- Left half of a pistol-shaped pipette controller's housing. It closes over parts laid in the right half.
- Datum (x, z), mm: nose axis x = 0, grip's foot z = 22.5, seam y = 0.
- Right half: 1.2 lip; 2.2 screws, entering 7.5, at (−6, 153), (63, 134.5), (106.5, 119.5), (123.5, 31).
- Triggers: 15 round, along x at z 110.5 and 90.
- Valve block: 2.5 pegs at (85.2, 119.3), (101.5, 82.2).
- Microswitches: 5.8 thick, at (77.3, 129.7), (86.1, 70.9).
- Nose mount: 16.6 neck, 25×3.2 tongue, at z 139.
- Cell: 18.8×53, from (17, 154).
- Board: 38×26×1.6, centred (96.5, 136.9), sloping 47°.
- Pump: motor face at (112.2, 45.7), raked 15°.
- Micro-USB flange: 5×13, in the foot, x 109.5.
- Cover: snap hooks 8.6 below its deck, x 10, 44, 76.5.
- 70 N on a trigger or upward on the nose; ethanol wipes; 20,000 yearly.

This half closes last, over parts that already lie in place. Everything inside it therefore has to slide over them square to the seam. That is also the mould's pull, so ribs, posts and screw bosses all run that way. At 20,000 a year it is injection moulded in ABS.

- **Wall:** 2 mm, with ribs 1.3 mm thick at their tips. Draft of 0.6° a side widens the tallest to about 1.6 mm where they meet the wall. That is 80% of the wall, over the usual limit of 60%, so sink marks on the outer face are likely and are to be tested.
- **Openings:** trigger, nose and socket openings are cut through the seam, half in each shell. Nothing has to be threaded through a hole.
- **Seam:** a rebate 1.4 mm deep takes the 1.2 mm lip, so the outer edges meet first.
- **Screws:** 4.4 mm bosses with 1.87 mm pilots. The pilots run 10 to 13.5 mm deep, past the screws' 7.5 mm, to thin the bosses toward the skin.
- **Valve:** two posts with 2.6 mm sockets take the pegs. If both halves share a 70 N push, these two carry 35 N.

Ethanol may crack the stressed screw bosses: to be tested.

The part in build123d (millimetres):

```python
"""Left shell. The near shell: it has the rebate and the screws' bosses."""

import math
from functools import cache
from build123d import *

UP = (Align.CENTER, Align.CENTER, Align.MIN)
DRAFT = 0.6
SLOPE = math.tan(math.radians(DRAFT))
WALL = 2
LIP, RIB = 1.2, 1.3
RAKE = 15
BASE_Z, BASE_R = 22.5, 3
BELLY_Z = 139
HOUSING = [(0, BELLY_Z, 0, 172, 19, 4, 6, 2.05),
           (14, BELLY_Z, 14, 172, 19, 4.5, 6, 2.05),
           (28, 138.5, 31, 171.5, 18.9, 5, 5.5, 2.1),
           (39, 137, 49, 171, 18.6, 6, 5, 2.3),
           (47, 134.5, 68, 170, 18.3, 7, 5, 2.7),
           (52, 131.5, 85, 165, 18, 9, 4.5, 3.2),
           (56, 127.5, 100, 154.5, 17.7, 11, 4.2, 3.8),
           (59, 123.5, 112, 142, 17.3, 14, 4, 4.6),
           (61, 120.5, 120, 130, 17, 17, 3.8, 5.5),
           (62.5, 118, 118.5, 123, 16.7, 19, 3.6, 5.2),
           (63.5, 115.5, 112.5, 119, 16.3, 20, 3.5, 4),
           (64.5, 112, 109, 113.5, 15.8, 21, 3.4, 2.9),
           (66, 106, 109, 106, 15.4, 22, 3.3, 2.5),
           (68.2, 97, 112.2, 97, 15.2, 23, 3.2, 2.4),
           (72, 83, 116.8, 83, 15.1, 24, 3, 2.4),
           (76, 68.5, 120.9, 68.5, 15.1, 24, 2.9, 2.4),
           (80.4, 52.5, 125.2, 52.5, 15, 24, 2.8, 2.4),
           (84.8, 36.5, 129.3, 36.5, 14.8, 24, 2.7, 2.4),
           (89.4, 20, 133.5, 20, 14.5, 24, 2.6, 2.4)]
GRIP = [(row[1], *row) for row in HOUSING[:-8:-1]]  # the grip's level sections, by height
RIDGES, RIDGE_Z, RIDGE_PITCH, RIDGE_H = 6, 77.5, 9, 0.6
DECK = [(-20, 161, 4.6, 9.3), (0, 161, 4.6, 9.3), (22, 161, 4.6, 9.3), (44, 161, 4.6, 9.4), (64, 161.2, 4.4, 9.8), (74, 160.3, 4.2, 10.4),
        (82, 157.2, 3.7, 11), (91, 151.2, 2.9, 11.8), (98.5, 145, 2.1, 12.5), (106, 137.7, 1.7, 13), (112.5, 130.2, 1.6, 13),
        (118, 122.7, 1.6, 13), (122, 116.5, 1.6, 13)]
HATCH_HALF, HATCH_END = 12, 115  # the opening under the cover
LEGS, LEG_L = (10, 44, 76.5), 8.6  # snap legs: x, depth of the catch
SCREWS = [(-6, 153), (63, 134.5), (106.5, 119.5), (123.5, 31)]  # x, z, driven from the far side
SCREW_D = 2.2
PILOT_DEPTHS = (13, 13.5, 10.5, 10)
SOCKET_X = 109.5
VENT_PITCH = 21
VENT_D = 4
NECK_D, TONGUE_W, TONGUE_L = 16.6, 3.2, 25  # the mount's neck, and the tongue that keeps it from turning
MOUNT_TOP = 142.7
TRIGGER_X, TRIGGER_Z, STAGGER, TRIGGER_PITCH = 52, 110.5, 5, 20.5
TRIGGERS = [(TRIGGER_X, TRIGGER_Z), (TRIGGER_X + STAGGER, TRIGGER_Z - TRIGGER_PITCH)]
TRIGGER_D = 15
TRIGGER_L = 19.5
STROKE = 10  # until the upper trigger is nearly flush with the grip
EAR_T = 2
SEAT = TRIGGER_L + EAR_T + STROKE
VALVE_PEGS, WEB_T = [(33.2, 8.8), (49.5, -28.3)], 3  # from the upper trigger's face
SWITCH_DROP = 19.15
SWITCH_PEGS = 6.5
SWITCHES = [Plane((TRIGGER_X + 25.3, 0, TRIGGER_Z + SWITCH_DROP), (-1, 0, 0), (0, -1, 0)).location,
            Plane((TRIGGER_X + STAGGER + 29.1, 0, TRIGGER_Z - TRIGGER_PITCH - SWITCH_DROP), (-1, 0, 0), (0, 1, 0)).location]
PUMP = Pos(112.2, 0, 45.7) * Rot(0, -RAKE, 0)
MOTOR_L = 25
CRANK_Z = -5.5
ROD_L = 13
PLATE_W = 18
CHAMBER_T, SHEET_T, SHEET_SQUEEZE, HEAD_T = 4.4, 0.6, 0.12, 3
HEAD_Z = CHAMBER_T + SHEET_T - SHEET_SQUEEZE
PAD_T = 4
PAD_X = -3
PAD_Z = 3.7
PANEL = Pos(104, 0, 139.8) * Rot(0, 47, 0)
KEY_Z = -1.65
BOARD_FROM = -22
BOARD_TO = 16
BOARD_W = 26
BOARD_T = 1.6
BOARD_TOP = KEY_Z - 5
CELL_X, CELL_Z, CELL_D, CELL_L = 17, 154, 18.8, 53
CELL = Pos(CELL_X, 0, CELL_Z) * Rot(0, 90, 0)


def look_up(table, x):
    """The row at x in a table, between its neighbours."""
    a, b = next((pair for pair in zip(table, table[1:]) if x <= pair[1][0]), table[-2:])
    return [p + (q - p) * (x - a[0]) / (b[0] - a[0]) for p, q in zip(a[1:], b[1:])]


def curve(poles):
    return Edge.make_bspline(poles, [0] * 3 + list(range(len(poles) - 2)) + [len(poles) - 3] * 3, 3)


def flank(length, half, crest, full_a, full_b, past=0.0, lean=0.0):
    """Poles of half an oval: fullness 2 is an ellipse, 6 nearly square."""
    def quarter(depth, full):
        rise = [(depth * (1 - math.cos(t) ** (2 / full)), half * math.sin(t) ** (2 / full)) for t in map(math.radians, (8, 25, 45, 65, 82))]
        return [(u + lean * v * (1 - u / depth), v) for u, v in [(0, -past), (0, 0.4 * rise[0][1]), *rise]]
    return [*quarter(crest, full_a), (crest, half), *[(length - u, v) for u, v in quarter(length - crest, full_b)[::-1]]]


def section(ax, az, bx, bz, *shape):
    """A section of the far half of the housing. It runs on past the seam, with draft."""
    start, way = Vector(ax, 0, az), Vector(bx - ax, 0, bz - az)
    poles = [start + way.normalized() * u + Vector(0, v, 0) for u, v in flank(way.length, *shape, past=2, lean=2 * SLOPE)]
    return Wire([curve(poles), Edge.make_line(poles[-1], poles[0])])


def sunk(table, depth):
    """The spline through a table's x, z, moved down square to itself."""
    line = Edge.make_spline([(row[0], 0, row[1]) for row in table])
    return Edge.make_spline([line @ (k / 30) - (line % (k / 30)).cross(Vector(0, 1, 0)) * depth for k in range(31)])


def above(table, depth=0, lean=(0, 0)):
    """All that lies above that spline. With a lean it rises or, if negative, falls toward +y, as draft."""
    line, way = sunk(table, depth), Vector(lean[0], 1, lean[1])
    a, b = line @ 0, line @ 1
    corners = [b, (160, 0, b.Z), (160, 0, 190), (a.X, 0, 190), a]
    face = Face(Wire([line, *[Edge.make_line(p, q) for p, q in zip(corners, corners[1:])]]))
    return Solid.extrude(face.translate(Vector(0, HATCH_HALF + 1, 0) - way * 45), way * 65)


def over_deck(depth=0):
    return above(DECK, depth, (-SLOPE / 2, -SLOPE))


def on_deck(x):
    """A place on the deck: x along it, z square to it."""
    line = sunk(DECK, 0)
    t = min((k / 400 for k in range(401)), key=lambda t: abs((line @ t).X - x))
    return Plane(line @ t, line % t, (line % t).cross(Vector(0, 1, 0))).location


def turned(*points, rounds=()):
    """A solid about z from corners (r, z); rounds are (corner's number, radius)."""
    with BuildPart() as part:
        with BuildSketch(Plane.XZ) as profile:
            Polygon(*points, align=None)
            for k, radius in rounds:
                fillet(profile.vertices().sort_by_distance((*points[k], 0))[0], radius)
        revolve(axis=Axis.Z)
    return part.part


def rib(x0, x1, z0, z1, tip, slope=SLOPE):
    """That rectangle at y = tip, widening toward the far wall."""
    grow = slope * (22 - tip)
    return Solid.make_wedge(x1 - x0, 22 - tip, z1 - z0, -grow, -grow, x1 - x0 + grow, z1 - z0 + grow).translate((x0, tip, z0))


def post(x, z, d, tip, end=22, slope=SLOPE):
    """A round post of diameter d at y = tip, widening toward y = end."""
    return Solid.make_cone(d / 2, d / 2 + slope * abs(end - tip), abs(end - tip), Plane((x, tip, z), z_dir=(0, end - tip, 0)))


@cache
def form(inset, past):
    """The far half of the housing, that much inside its skin, from y = -past on."""
    padded = [[2 * a - b for a, b in zip(*HOUSING[:2])], *HOUSING, [2 * a - b for a, b in zip(*HOUSING[:-3:-1])]]
    rows = [HOUSING[0]]
    for k, row in enumerate(HOUSING[1:]):
        rows += [[(9 * (b + c) - a - d) / 16 for a, b, c, d in zip(*padded[k:k + 4])], row]
    sections = []
    for k, (ax, az, bx, bz, half, crest, *full) in enumerate(rows):
        before, after = rows[max(k - 1, 0)], rows[min(k + 1, len(rows) - 1)]
        a, b = (Vector(after[i] - before[i], (after[i + 1] - before[i + 1]) * bool(k)).normalized() * inset for i in (0, 2))
        sections.append(section(ax - a.Y, az + a.X, bx + b.Y, bz - b.X, half - inset, crest - inset, *full))
    nose = Solid.revolve(Face(sections[0]).split(Plane.XZ, Keep.BOTTOM), 130, Axis.Z)
    with BuildPart() as half:
        add([Solid.make_loft(sections), nose])
        split(bisect_by=Plane.XZ.offset(past), keep=Keep.BOTTOM)
        split(bisect_by=Plane((0, 0, BASE_Z + inset), z_dir=(0, -SLOPE, 1)))
        fillet(half.faces().sort_by(Axis.Z)[0].edges().sort_by(SortBy.LENGTH)[-1], BASE_R - inset)
        add(over_deck(inset), mode=Mode.SUBTRACT)
    return half.part


def ridge(z):
    """One step of the grip's back: it stands out at z and fades downward and toward the sides."""
    def level(z, proud):
        ax, _, bx, _, half, crest, before, behind = look_up(GRIP, z)
        return section(ax + 1, z, bx + proud, z, half - 0.12, crest - 1, before, behind + 0.3 * max(proud, 0))
    return Solid.make_loft([level(z + 0.9, -0.5), level(z, RIDGE_H), level(z - RIDGE_PITCH + 1.2, -0.35)], ruled=True)


@cache
def skin():
    with BuildPart() as half:
        add([ridge(RIDGE_Z - k * RIDGE_PITCH) for k in range(RIDGES)])
        split(bisect_by=Plane.XZ, keep=Keep.BOTTOM)
        add(form(0, 0))
    return half.part


def openings(more=0.0):
    """All that is cut through the seam of both shells."""
    with BuildPart() as tools:
        with Locations(*[Pos(x + 6, 0, z) * Rot(0, 90, 0) for x, z in TRIGGERS]):
            Cylinder(TRIGGER_D / 2 + 0.25 + more, TRIGGER_L - 4, align=UP)
        with Locations((0, 0, BELLY_Z + 1)):
            Cylinder(NECK_D / 2 + 0.1 + more, 4)
            Box(TONGUE_W + 0.2 + 2 * more, TONGUE_L + 0.4 + 2 * more, 4)
        with Locations((SOCKET_X, 0, BASE_Z + 0.6)):
            Box(2.9 + 2 * more, 7.9 + 2 * more, 3.2)
            with GridLocations(VENT_PITCH, 0, 2, 1):
                Cylinder(VENT_D / 2 + more, 3.2)
    with BuildPart() as hatch:
        with BuildSketch(Plane.XY.offset(120)):
            SlotCenterPoint((70, 0), (0, 0), 2 * (HATCH_HALF + more))
        extrude(amount=50)
        split(bisect_by=Plane(on_deck(HATCH_END) * Pos(more, 0, 0) * Rot(0, -90, 0)))
        add(over_deck(WALL + 0.3), mode=Mode.INTERSECT)
    return [*tools.solids(), hatch.part]


def switch_pegs():
    return [(at * Pos(side * SWITCH_PEGS / 2, 0, 0)).position for at in SWITCHES for side in (-1, 1)]


def upright_rib(x, z0, z1, tip):
    return rib(x, x + RIB, z0, z1, tip)


def level_rib(x0, x1, z, tip):
    return rib(x0, x1, z, z + RIB, tip)


@cache
def room():
    """The space in a shell, between the ribs and posts that both shells have."""
    posts = [post(TRIGGER_X + x, TRIGGER_Z + z, 4.8, WEB_T / 2 + 0.05, slope=0.05) for x, z in VALVE_PEGS] + [post(p.X, p.Z, 2.8, 2.9) for p in switch_pegs()]
    ear_guides = [rib(x + TRIGGER_L - 0.3 - RIB, x + SEAT + 1, z - 2.3 - RIB, z + 2.3 + RIB, 7.9) - rib(x + TRIGGER_L - 0.3, x + SEAT + 3, z - 2.3, z + 2.3, 7, -SLOPE)
                  for x, z in TRIGGERS]
    nose_gussets = [upright_rib(11, BELLY_Z + 1, BELLY_Z + 3.6, 0.2),  # the others reach over the nose mount and wedge it down on the belly
                    *[upright_rib(x, BELLY_Z + 1, BELLY_Z + 8, 9.2) + upright_rib(x, MOUNT_TOP + 0.05, BELLY_Z + 8, 5) for x in (-5.5 - RIB, 5.5)]]
    cell_ends = [upright_rib(x, CELL_Z - 7, CELL_Z, 5) for x in (CELL_X - 0.4 - RIB, CELL_X + CELL_L + 0.4)]
    cradles = [upright_rib(x, CELL_Z - 7.9, CELL_Z - 0.5, 7) - CELL * make_battery() for x in (CELL_X + 9, CELL_X + CELL_L - 12)]
    socket_clamp = [rib(SOCKET_X - 2.7 - RIB, SOCKET_X + 2.7 + RIB, BASE_Z, BASE_Z + 3.3 + RIB, 4.3) - rib(SOCKET_X - 2.7, SOCKET_X + 2.7, BASE_Z - 1, BASE_Z + 3.3, 4, -SLOPE)]
    catches = [r for x in LEGS for at in [Pos(0, 0, -LEG_L) * on_deck(x)]
               for r in (at * level_rib(-2, 2, 0, HATCH_HALF), upright_rib(x - RIB / 2, at.position.Z + 0.6, at.position.Z + LEG_L - 1, HATCH_HALF + 0.02))]
    edge, under, over = BOARD_W / 2 - 1.5, BOARD_TOP - BOARD_T - RIB, BOARD_TOP + 0.25
    board_slot = [level_rib(BOARD_FROM - 1, BOARD_TO, under, edge), level_rib(BOARD_FROM - 1, BOARD_FROM + 8, over, edge),
                  level_rib(BOARD_TO - 5, BOARD_TO - 2, over, edge), upright_rib(BOARD_FROM - 0.2 - RIB, under + 0.2, over + RIB - 0.2, edge + 0.2),
                  rib(BOARD_TO + 0.2, BOARD_TO + 5, BOARD_TOP - RIB, BOARD_TOP, edge - 2.5),
                  *[upright_rib(x, under + 0.2, over + RIB - 0.2, BOARD_W / 2 + 0.2) for x in (BOARD_FROM + 6, BOARD_TO - 4.5)]]
    pump_nest = [level_rib(-18, -10, CRANK_Z - PLATE_W / 2 - 0.2 - RIB, 5), level_rib(-3, 4, MOTOR_L + 0.2, 4.5),
                 upright_rib(-ROD_L - HEAD_Z - HEAD_T - 0.2 - RIB, CRANK_Z - 3, CRANK_Z + 3, 6), upright_rib(9.4, 0, 8, 7.3), upright_rib(-7.2 - RIB, 14, 21, 7.3),
                 *[upright_rib(PAD_X + dx - RIB / 2, PAD_Z - 4, PAD_Z + 4, PLATE_W / 2 + 0.68 * PAD_T) for dx in (-2, 2)],
                 level_rib(-2.5, 2.5, CRANK_Z - 3.8 - RIB, 1.5)]  # the last keeps the eccentric on its shaft
    ribs = [*posts, *ear_guides, *nose_gussets, *cell_ends, *cradles, *socket_clamp, *catches, *[PANEL * r for r in board_slot], *[PUMP * r for r in pump_nest]]
    with BuildPart() as space:
        add(form(WALL, LIP + 0.4))
        add(ribs, mode=Mode.SUBTRACT)
    return space.part


def valve_sockets():
    return [post(TRIGGER_X + x, TRIGGER_Z + z, 2.6, 0, depth, -SLOPE) for (x, z), depth in zip(VALVE_PEGS, (14, 12.5))]


def make_battery():
    return turned((0, 0), (CELL_D / 2, 0), (CELL_D / 2, CELL_L), (0, CELL_L), rounds=[(1, 0.8), (2, 0.8)])


space = room() - [post(x, z, 2 * SCREW_D, 0) for x, z in SCREWS]
rebate = form(WALL / 2 - 0.05, LIP).split(Plane.XZ.offset(-LIP - 0.2)) - [post(x, z, 2 * SCREW_D - 0.1, 0) for x, z in SCREWS]
pilots = [post(x, z, 0.85 * SCREW_D, -1, depth, -SLOPE) for (x, z), depth in zip(SCREWS, PILOT_DEPTHS)]
with BuildPart() as shell:
    add(skin())
    add(space, mode=Mode.SUBTRACT)
    add(rebate, mode=Mode.SUBTRACT)
    add(openings() + valve_sockets() + pilots, mode=Mode.SUBTRACT)
    mirror(about=Plane.XZ, mode=Mode.REPLACE)

result = shell.part
```
